- The floor of a positioner's hollow arm: it ties two foot bars together and carries the arm's side walls.
- Datum: the bars' upper faces, z = 0; y along the arm from the swivel axis, x from its middle.
- Bars: 45 mm wide, outer faces at x = ±80, from y = −204 to 125.
- Side walls: 12 mm thick, standing on it with their outer faces at x = ±80.
- A lug for an adjusting spindle hangs under it between the bars, from y = −120 to −95.
- Six cables, up to 11 mm thick, rise through it at y = 87, spread over x = ±33, with the arm in the middle of its adjustment. The spindle shifts the arm 20 mm each way past them, so they may stand anywhere from y = 67 to 107. A 27 mm plug must pass too.
- The arm's front plate reaches down through the front of the same opening with a tongue 69 mm wide, from y = 116 to 125.
- The arm's rear plate stands at y = −204 and bends forward over this part: at z = 8 its inner face has come to y = −200.
- With the arm swung sideways, the load tips it with 1.9 kN m.
- Everything is joined for good. 120 a year, indoors.

Without a plate across them, the two bars would each twist under the sideways moment. One flat plate of 8 mm S355 joins them and gives the side walls a level base to be welded to. A laser cuts it in one pass.

It is 160 mm wide, flush with the bars and walls, and runs from y = −196, 4 mm short of the rear plate's bend, to 125. The cables need an opening near the front. I make it a notch, 70 mm wide and open forward from y = 60, not a closed window, so no narrow bridge is left across its front, where the front plate's tongue comes down. At the end of the arm's adjustment the thickest cable still clears the notch's rear edge by 1.5 mm.

The notch is as wide as the gap between the bars, so its two long edges are carried by the bars. Its inner corners have a 10 mm radius, because a sharp corner would start a crack there. The edges are broken 0.5 mm for hands and paint.

The model, in CadQuery:

```python
"""Shoe roof."""

import cadquery as cq

EDGE_BREAK = 0.5  # on the cut edges that a hand meets
ARM_W = 160
SHOE_W = 45
SHOE_FRONT = 125
CHANNEL_W = ARM_W - 2 * SHOE_W
ROOF_T = 8
ROOF_REAR = -196
ROOF_NOTCH_Y = 60

notch = (
    cq.Workplane("XY", origin=(0, ROOF_NOTCH_Y, 0))
    .box(CHANNEL_W, ARM_W, ROOF_T, centered=(True, False, False))
    .edges("|Z")
    .fillet(10)
)

roof = (
    cq.Workplane("XY", origin=(0, ROOF_REAR, 0))
    .box(ARM_W, SHOE_FRONT - ROOF_REAR, ROOF_T, centered=(True, False, False))
    .cut(notch)
    .faces("|Z")
    .edges()
    .chamfer(EDGE_BREAK)
)

result = roof
```
